Each tooth of a twelve-slot motor stator carries one coil. Four in parallel make a phase, and three phases make a star on 24 V.

- Tooth: 6 mm wide with 0.25 mm of liner each side; core 100 mm long, with 2 mm of insulator and a rounded saddle at each end.
- Slot: from 22.6 to 34 mm from the axis, shared with the neighbouring coil. A 2.2 mm winding needle must pass between them.
- At 2,000 rpm each turn adds 1.15 V peak between lines. Keep this total near 20 V.
- Phase current 21 A; low resistance matters.
- Both ends leave at the rear and pass a board whose far side is 15.6 mm behind the core. Its holes lie on a 66.8 mm circle, 6.5 degrees to one side of the tooth and 10.2 to the other.
- 12,000 a year.

Seventeen turns give 17 × 1.15 = 19.6 V. The wire is 1.1 mm enamelled copper, laid straight onto the insulated tooth by a needle, since a ready-made coil of this width can't pass the slot's narrow mouth.

The turns lie in three layers of 8, 6 and 3, nested in the grooves of the one below, all but the third layer's first turn. The third layer stays near the yoke, where the slot is widest. That leaves a lane of 2.55 mm between neighbouring coils for the 2.2 mm needle. The third layer's first turn has a second-layer wire under it on one side only, and may slip into the empty groove next to the yoke. The lane keeps its width, since it is narrowest at the second layer's inner end.

One coil takes about 4.05 m, or 73 milliohms cold. Each carries a quarter of 21 A, which is 5.5 A/mm² while it conducts.

The start leaves from the row next to the yoke, already on the board's circle. The finish comes from the third layer, further in, so 9 mm behind the core it steps 3.3 mm outward at 45 degrees. Both ends stand 1 mm through the board for soldering.

CAD program (build123d, mm):

```python
"""Coil. Enamelled wire, needle-wound round the tooth along x; the stack runs from z = 0 up, and both ends leave behind it"""

from math import radians, tan
from build123d import *

SHEET_T, SHEETS = 0.5, 200
STACK_L = SHEETS * SHEET_T
TOOTH_W = 6
LINER_T = 0.25
INSULATOR_T = 2
FENCE_H = 14
WIRE_D, WIRE_PITCH, LAYER_PITCH, FIRST_ROW = 1.1, 1.2, 1.05, 33.15
LAYER_ROWS = (range(0, 8), range(6, 0, -1), range(0, 3))
CROSSING_LIFT, WIRE_END_L = 0.8, 1
JOG_BEHIND, JOG_OUT, JOG_ANGLE, JOG_R = 9, 3.3, 45, 1.7
BOARD_T = 1.6
COIL_END = -FENCE_H - BOARD_T - WIRE_END_L
PASS_LAYERS = [layer for layer, rows in enumerate(LAYER_ROWS) for _ in range(2 * len(rows))]


def coil_sides():
    """Where the wire passes through the slots, as (x, y), in the order of winding."""
    return [(FIRST_ROW - (row + layer / 2) * WIRE_PITCH, side * (TOOTH_W / 2 + LINER_T + WIRE_D / 2 + layer * LAYER_PITCH))
            for layer, rows in enumerate(LAYER_ROWS) for row in rows for side in (1, -1)]


def coil_levels():
    """The z at which each pass begins and the last one ends. Behind the stack the layers cross, and each stands further out."""
    turns = [-INSULATOR_T - (a + b) * CROSSING_LIFT if k % 2 else STACK_L + INSULATOR_T for k, (a, b) in enumerate(zip(PASS_LAYERS, PASS_LAYERS[1:]))]
    return [COIL_END, *turns, COIL_END]


def coil_finish():
    """The corners of the last pass, which runs rearward through the jog to the connection board."""
    (x, y), jog_end = coil_sides()[-1], -JOG_BEHIND - JOG_OUT / tan(radians(JOG_ANGLE))
    return [(x, y, coil_levels()[-2]), (x, y, -JOG_BEHIND), (x + JOG_OUT, y, jog_end), (x + JOG_OUT, y, COIL_END)]


sides, levels = coil_sides(), coil_levels()
with BuildPart() as coil:
    with BuildLine() as wire:
        for k, side in enumerate(sides[:-1]):
            Line((*side, levels[k]), (*side, levels[k + 1]))
            TangentArc((*side, levels[k + 1]), (*sides[k + 1], levels[k + 1]), tangent=(0, 0, -1 if k % 2 else 1))
        FilletPolyline(coil_finish(), radius=JOG_R)
    with BuildSketch(Plane((*sides[0], COIL_END))):
        Circle(WIRE_D / 2)
    sweep(path=wire.wire())

result = coil.part
```
